The battery hatch in a drone's nose closes on a flat edge, which this part provides inside the 1.5 mm plastic shell. Distances are ahead of the main frame's front face.

- The shell's edge is level. Its inside half-width is about 200 mm at the frame, 191 at 160, 148 at 310 and 99 at 382. It closes at the centreline about 420 mm ahead.
- The part is bonded to the shell with its top level with the shell's edge. A foam seal lies on it.
- Two M4 hand screws, 382 mm ahead and 75 mm each side of the centreline, hold the hatch. Each pulls up with about 30 N.
- A battery 280 mm wide, with ears 313 mm across at 58 to 118 mm, is lifted through.
- Rain and salt air; 60 a year.

It has to be flat, thin and strong enough to hold threads. A single laser-cut piece of 2 mm 6061-T6, which resists salt air fairly well, does that.

The shape is a U, open at the frame. Along the sides it is about 12 mm wide, enough for the glue and the seal, and the battery's ears still pass with more than 20 mm to spare each side. At the narrow front it widens to a shelf about 53 mm deep, which ties the two sides together and carries the screws.

Two millimetres is too thin for a good M4 thread, so the screws enter clinch nuts pressed in from below. An upward pull then seats them harder. Their 5.4 mm holes are reamed after cutting. The outline follows the shell at the sill's upper face, where the shell is narrowest, so a square-cut edge fits.

The model, in FreeCAD:

```python
"""Front sill. y points aft and z up: the main frame's front face is at y = -290, and the shell's edge at z = 590."""

import math

import FreeCAD as App
import Part
from FreeCAD import Vector

BOND = 0.15
LEAN = 0.02  # draft of a skin at its parting
PANEL = 4
X = Vector(1, 0, 0)
Z = Vector(0, 0, 1)
HULL = (
    (-790, 84, 374, 542, 82, 82, 2, 2),
    (-750, 108, 348, 567, 104, 108, 2.3, 2.2),
    (-700, 132, 321, 597, 122, 132, 2.8, 2.5),
    (-600, 164, 276, 639, 132, 146, 3.1, 2.9),
    (-450, 193, 222, 683, 118, 108, 3.3, 3.2),
    (-320, 202, 194, 708, 76, 50, 3.6, 3.5),
    (-250, 202, 188, 715, 77, 42, 3.8, 3.5),
    (-80, 202, 188, 724, 86, 42, 4, 3.5),
    (120, 202, 188, 724, 86, 42, 4, 3.5),
    (350, 202, 188, 712, 74, 42, 3.8, 3.5),
    (420, 202, 196, 704, 74, 52, 3.6, 3.5),
    (540, 187, 240, 678, 105, 100, 3.4, 3.2),
    (660, 143, 318, 635, 112, 115, 2.9, 2.7),
    (760, 86, 404, 584, 86, 86, 2.3, 2.3),
)
HULL_WALL = 1.5
NOSE_Y = HULL[0][0]
HATCH_Z = 590
BAY = (-286, 380)  # between the main frames
DECK = (BAY[0] - PANEL, BAY[1] + PANEL)
SILL = 2
SILL_WIDTH = 14
LATCH_X = 75
LATCH_Y = -672


def between(rows, y):
    """The row at y, on curves that pass through the given rows and never overshoot them."""
    rates = [[(v - u) / (b[0] - a[0]) for u, v in zip(a[1:], b[1:])] for a, b in zip(rows, rows[1:])]
    slopes = [rates[0], *([2 * p * q / (p + q) if p * q > 0 else 0 for p, q in zip(a, b)] for a, b in zip(rates, rates[1:])), rates[-1]]
    k = min(max(sum(r[0] <= y for r in rows) - 1, 0), len(rows) - 2)
    h = rows[k + 1][0] - rows[k][0]
    t = (y - rows[k][0]) / h
    return [(1 + 2 * t) * (1 - t) ** 2 * a + t * (1 - t) ** 2 * h * p + t * t * (3 - 2 * t) * b + t * t * (t - 1) * h * q for a, b, p, q in zip(rows[k][1:], rows[k + 1][1:], slopes[k], slopes[k + 1])]


def row_at(rows, y):
    """A body's row at y, with the height of its flat side in place of the lower shoulder."""
    return between([(*r[:5], r[3] - r[2] - r[4] - r[5], *r[6:]) for r in rows], y)


def shoulder_point(rows, y, up, t):
    """A point of the upper (1) or lower (-1) shoulder, from the centre line (t = 0) to the flat side (t = 1)."""
    w, belly, crown, upper, side, full_upper, full_lower = row_at(rows, y)
    tip, h, n = (crown, upper, full_upper) if up > 0 else (belly, crown - belly - upper - side, full_lower)
    s, c = math.sin(t * math.pi / 2), abs(math.cos(t * math.pi / 2))
    r = (s**n + c**n) ** (-1 / n)
    return Vector(w * r * s, y, tip - up * (h - (h - LEAN * w * r * s) * r * c))


def shoulder_inside(rows, y, up, t, wall):
    """The same point, a wall's thickness under the surface."""
    run = shoulder_point(rows, y, up, min(t + 0.001, 1)) - shoulder_point(rows, y, up, max(t - 0.001, 0))
    if t == 0:
        normal = Z * up
    elif t == 1:
        normal = X
    else:
        normal = Vector(-run.z, 0, run.x)
        normal.normalize()
        normal = normal * up
    flare = (shoulder_point(rows, y + 0.5, up, t) - shoulder_point(rows, y - 0.5, up, t)).dot(normal)
    return shoulder_point(rows, y, up, t) - normal * (wall * math.hypot(1, flare))


def spline(points, start, end):
    """The smooth cubic through the points, at parameters 0, 1, 2..., with the given derivatives at its ends."""
    n = len(points) - 1
    factors, sums = [0], [start]
    for k in range(1, n):
        factors.append(1 / (4 - factors[-1]))
        sums.append(((points[k + 1] - points[k - 1]) * 3 - sums[-1]) * factors[-1])
    slopes = [end]
    for k in range(n - 1, -1, -1):
        slopes = [sums[k] - slopes[0] * factors[k], *slopes]
    after = [p + m * (1 / 3) for p, m in zip(points, slopes)]
    before = [p - m * (1 / 3) for p, m in zip(points, slopes)]
    poles = [points[0], after[0], *(after[k] * 2 - before[k + 1] for k in range(1, n)), before[n], points[n]]
    curve = Part.BSplineCurve()
    curve.buildFromPolesMultsKnots(poles, [4] + [1] * (n - 1) + [4], [float(k) for k in range(n + 1)], False, 3)
    return curve.toShape()


def half_outline(rows, y, wall, side, steps=10):
    """Upper shoulder, flat side and lower shoulder at y."""
    shoulders, ends = [], []
    for up in (1, -1):
        points = [Vector(side * p.x, p.y, p.z) for p in (shoulder_inside(rows, y, up, k / steps, wall) for k in range(steps + 1))]
        ways = [Vector(side, 0, -up * LEAN) * ((points[1] - points[0]).Length * up), Vector(0, 0, -1) * (points[-1] - points[-2]).Length]
        shoulders.append(spline(points[::up], *ways[::up]))
        ends.append(points[-1])
    return [shoulders[0], Part.makeLine(*ends), shoulders[1]]


def stations(rows):
    return [a[0] + (b[0] - a[0]) * k / 3 for a, b in zip(rows, rows[1:]) for k in range(3)] + [rows[-1][0]]


def body(rows, wall=0):
    """The solid through the rows, less a wall all round."""
    wires = [Part.Wire(half_outline(rows, y, wall, 1) + half_outline(rows, y, wall, -1)[::-1]) for y in stations(rows)]
    return Part.makeLoft(wires, True, False, False, 8)


def hull_cut(z, wall=HULL_WALL + BOND):
    """The front of the room inside the fuselage at the hatch's edge, as a face at z."""
    cut = body(HULL, wall).common(Part.makePlane(4000, 4000, Vector(-2000, -2000, HATCH_Z)))
    sides = []
    for side in (1, -1):
        edges = [e for e in cut.Edges if side * e.CenterOfMass.x > 1 and e.BoundBox.YMin < DECK[0]]
        points = []
        for e in sorted(edges, key=lambda e: e.BoundBox.YMin):
            run = sorted(e.discretize(Number=max(int(e.Length / 3), 3) + 1), key=lambda p: p.y)
            points += run[1:] if points else run
        sides.append([Vector(p.x, p.y, z) for p in points if p.y < 0])
    right, left = sides
    right[0] = left[0] = Vector(0, right[0].y, z)  # the nose, on the centre line
    curves = []
    for points in sides:
        curve = Part.BSplineCurve()
        curve.interpolate(points)
        curves.append(curve.toShape())
    return Part.Face(Part.Wire([curves[0], Part.makeLine(right[-1], left[-1]), curves[1]]))


def hatch_ring(z, thickness, ys, opening, latch, hole):
    """A flat ring along the inside of the skin, with a shelf at its narrow end for the latches."""
    ring = hull_cut(z).extrude(Z * thickness)
    ring = ring.common(Part.makeBox(500, ys[1] - ys[0], thickness + 2, Vector(-250, ys[0], z - 1)))
    inside = hull_cut(z - 1, SILL_WIDTH).extrude(Z * (thickness + 2))
    inside = inside.common(Part.makeBox(500, opening[1] - opening[0], thickness + 4, Vector(-250, opening[0], z - 2)))
    ring = ring.cut(inside)
    for x in (latch[0], -latch[0]):
        ring = ring.cut(Part.makeCylinder(hole / 2, thickness + 2, Vector(x, latch[1], z - 1)))
    return ring


FRONT_RING = (NOSE_Y, DECK[0]), (LATCH_Y + 16, 0), (LATCH_X, LATCH_Y)
CLINCH_HOLE = 5.4

result = hatch_ring(HATCH_Z - SILL, SILL, *FRONT_RING, CLINCH_HOLE)
Part.show(result)
```
